- A blue strip over the crown of a toy robot's white ABS helmet, from above the brow to the back of the head. It bridges the seam between the helmet's halves.
- Datum: x from the middle, y rearward from the seam, z from the floor.
- Helmet surface as z: half width, front depth, rear depth. 228: 18.8, 23.5, 19.5. 241: 20, 22.9, 21.7. 250: 18.3, 18.2, 17.6. 257: 10, 8.2, 8.2.
- Moulding marks on a flat at z 257.8 must be hidden, and need 0.6 mm of room above the flat.
- The rear half has a locating slot 3 mm wide, from z 246.6 to 252, open rearward.
- Leave free the brow, up to z 245.6, and air holes of 1.5 mm at x ±11.2, z 233 and x ±11.6, z 229.8.
- It goes on after the helmet is closed, and must give fingers no hold.
- 200,000 a year.

The helmet's back is deepest at about z 235 to 241, and the strip runs on below that. Moulded with a vertical pull, its rear end would be an undercut. I lean the pull 30° rearward, so both ends release from a plain two-plate tool. The strip also goes on along that line, from above and behind.

Blue ABS can be solvent-glued to the ABS helmet. The strip follows the helmet's surface, about 1.5 mm thick with 0.08 mm below it for the glue, so there is little edge to grip. Over the flat on the crown the gap grows to about 0.67 mm, which clears the moulding marks; the glue holds round the flat. A panel at the front stands 0.5 mm higher, for looks.

It is about 20 mm wide over the crown, which hides the moulding marks, and narrows toward both ends. At the rear it passes between the air holes.

One peg, 2.7 mm thick at most, enters the rear half's slot. It slants with the pull, and the slot's 5.4 mm height gives it room to do so.

The part in CadQuery (millimetres):

```python
"""Crest. Its origin lies at y 1, z 239.4 of the brief's datum; its z runs along the pull, 30 degrees rearward of vertical, and its y rearward and down."""

import math
import cadquery as cq

DRAFT = 1.5
GLUE_GAP = 0.08
HEAD = ((209, 10, 23.2, 8, 0.66, 0.79), (213, 12.3, 24.3, 11, 0.66, 0.79), (217, 14.5, 24.5, 13.5, 0.68, 0.79), (222, 17.1, 24.3, 16.2, 0.72, 0.79),
        (228, 18.8, 23.5, 19.5, 0.8, 0.8), (235, 19.7, 23.1, 21.7, 0.84, 0.81), (241, 20, 22.9, 21.7, 0.84, 0.81), (246, 19.6, 21.2, 20.1, 0.82, 0.8),
        (250, 18.3, 18.2, 17.6, 0.8, 0.79), (254, 15.4, 13.7, 13.6, 0.79, 0.79), (257, 10, 8.2, 8.2, 0.79, 0.79), (258.4, 3.6, 2.8, 2.8, 0.79, 0.79))
CREST_AT, CREST_TILT, CREST_T = (0, 1, 239.4), 30, 1.6  # it goes on from above and behind
CREST = ((0, -27), (3.6, -27), (9.8, -14, 8), (9.8, 15, 8), (6.4, 27), (0, 27))
CREST_PANEL = ((0, -24.5), (2.2, -24.5), (6, -14.5), (4.6, -6), (0, -6))
CREST_PEG = (9, 15)
Z = cq.Vector(0, 0, 1)
FRONT, BACK = -1, 1


def slope(degrees):
    return math.tan(math.radians(degrees))


def flipped(points):
    return tuple((-p[0], *p[1:]) for p in reversed(points))


def whole(points):
    """A symmetric outline from its half, which begins and ends on the middle line."""
    ring = (*points, *flipped(points[1:-1]))
    return tuple(p for k, p in enumerate(ring) if p[0] or p[1] != ring[k - 1][1])


def corners(points):
    """Each corner with the directions toward its two neighbours."""
    spots = [cq.Vector(p[0], p[1], 0) for p in points]
    return [(p, (spots[k - 1] - p).normalized(), (spots[(k + 1) % len(spots)] - p).normalized()) for k, p in enumerate(spots)]


def inset(points, depth):
    """The outline with every side moved inward by depth."""
    turn = math.copysign(1, sum(p[0] * q[1] - q[0] * p[1] for p, q in zip(points, (*points[1:], points[0]))))
    moved = []
    for given, (p, back, on) in zip(points, corners(points)):
        m, n = back.cross(Z) * turn, Z.cross(on) * turn
        p = p + (m + n) * (depth / (1 + m.dot(n)))
        moved.append((p.x, p.y, *given[2:]))
    return tuple(moved)


def outline(points, h):
    """A closed wire at height h; a corner's third number rounds it."""
    edges, ends = [], []
    for given, (p, back, on) in zip(points, corners(points)):
        radius, angle = sum(given[2:]), back.getAngle(on) / 2
        arc = [p + back * (radius / math.tan(angle)), p + (back + on).normalized() * (radius / math.sin(angle) - radius), p + on * (radius / math.tan(angle))] if radius else [p]
        ends.append([q + Z * h for q in arc])
    for arc, following in zip(ends, (*ends[1:], ends[0])):
        if len(arc) > 1:
            edges.append(cq.Edge.makeThreePointArc(*arc))
        edges.append(cq.Edge.makeLine(arc[-1], following[0]))
    return cq.Wire.assembleEdges(edges)


def flowing(rows):
    """Many rows on curves that pass through the given ones and never overshoot them."""
    steps = [math.dist(a[:4], b[:4]) for a, b in zip(rows, rows[1:])]
    rates = [[(v - u) / step for u, v in zip(a, b)] for a, b, step in zip(rows, rows[1:], steps)]
    ways = [rates[0], *([2 * p * q / (p + q) if p * q > 0 else 0 for p, q in zip(a, b)] for a, b in zip(rates, rates[1:])), rates[-1]]
    fine = [rows[0]]
    for k, step in enumerate(steps):
        count = math.ceil(step / 0.15)
        for t in ((i + 1) / count for i in range(count)):
            fine.append([(1 + 2 * t) * (1 - t) ** 2 * a + t * (1 - t) ** 2 * step * p + t * t * (3 - 2 * t) * b + t * t * (t - 1) * step * q for a, b, p, q in zip(rows[k], rows[k + 1], ways[k], ways[k + 1])])
    return fine


def grown(fine, by):
    """The rows of the surface that lies outside by so much."""
    first, last = fine[0][0], fine[-1][0]
    rows = []
    for row in fine:
        s = first - by * 0.9 + (row[0] - first) * (1 + 2 * by * 0.9 / (last - first))
        near = [(r, math.sqrt(by ** 2 - (r[0] - s) ** 2)) for r in fine if abs(r[0] - s) < by] or [(row, by)]
        rows.append([s, min(r[1] - d for r, d in near), max(r[2] + d for r, d in near), max(r[3] + d for r, d in near), max(near, key=lambda n: n[1])[0][4]])
    return rows


def section(side, z, width, depth, fullness):
    """A half section, round and as full as asked."""
    rise = 0.26 + max(fullness - 0.79, 0) * 1.2
    across, up = 0.247 + fullness * 7 / 12, 0.25 + fullness / 2 + rise / 4
    points = [(-1, 0), (-across, up), (0, 1), (across, up), (1, 0)]
    return cq.Edge.makeSpline(
        [cq.Vector(x * width, side * y * depth, z) for x, y in points],
        tangents=[cq.Vector(0.036 * width, side * way * 3 * rise * depth, 0) for way in (1, -1)],
        parameters=[0, 1, 2, 3, 4],
        scale=False,
    )


def stations(fine):
    """Rows at even steps: a loft through uneven sections bulges."""
    run = [0]
    for a, b in zip(fine, fine[1:]):
        run.append(run[-1] + math.dist(a[:4], b[:4]))
    count = min(max(round(run[-1] / 3), 5), 30)
    return [fine[min(range(len(run)), key=lambda i: abs(run[i] - run[-1] * k / count))] for k in range(count + 1)]


def trunk_rows(side, rows):
    k = side > 0
    return tuple((r[0], -r[1], r[1], r[2 + k], r[4 + k]) for r in rows)


def both_halves(rows, grow):
    """Front and back half of the helmet's shape in one solid, since the strip lies across the seam."""
    front, back = (grown(flowing(trunk_rows(side, rows)), grow) for side in (FRONT, BACK))
    wires = []
    for row in stations(front):
        z, width = row[0], row[2]
        behind = min(back, key=lambda r: abs(r[0] - z))
        wires.append(cq.Wire.assembleEdges([section(side, z, width, *r[3:]) for side, r in ((FRONT, row), (BACK, behind))]))
    return cq.Workplane(obj=cq.Solid.makeLoft(wires))


def crest_skin(grow):
    x, y, z = CREST_AT
    return both_halves(HEAD, grow).translate((-x, -y, -z)).rotate((0, 0, 0), (1, 0, 0), CREST_TILT)


def plan(points):
    """The outline drawn along the pull. It narrows as it rises, and has its size at height 18."""
    wires = [outline(inset(whole(points), (h - 18) * slope(DRAFT)), h) for h in (0, 26)]
    return cq.Workplane(obj=cq.Solid.makeLoft(wires, True))


peg = (
    cq.Workplane("XZ", origin=(0, *CREST_PEG))
    .polyline([(0, 0), (1, 0), (1.3, 0.3), (1.35, 8), (0, 8)])
    .close()
    .revolve(360, (0, 0, 0), (0, 1, 0))
)

# The helmet's shape less the peg, so that the peg stays when that shape is cut from the strip.
room = crest_skin(GLUE_GAP).cut(peg)

crest = (
    crest_skin(CREST_T)
    .intersect(plan(CREST))
    .union(crest_skin(CREST_T + 0.5).intersect(plan(CREST_PANEL)))
    .cut(room)
)

result = crest
```
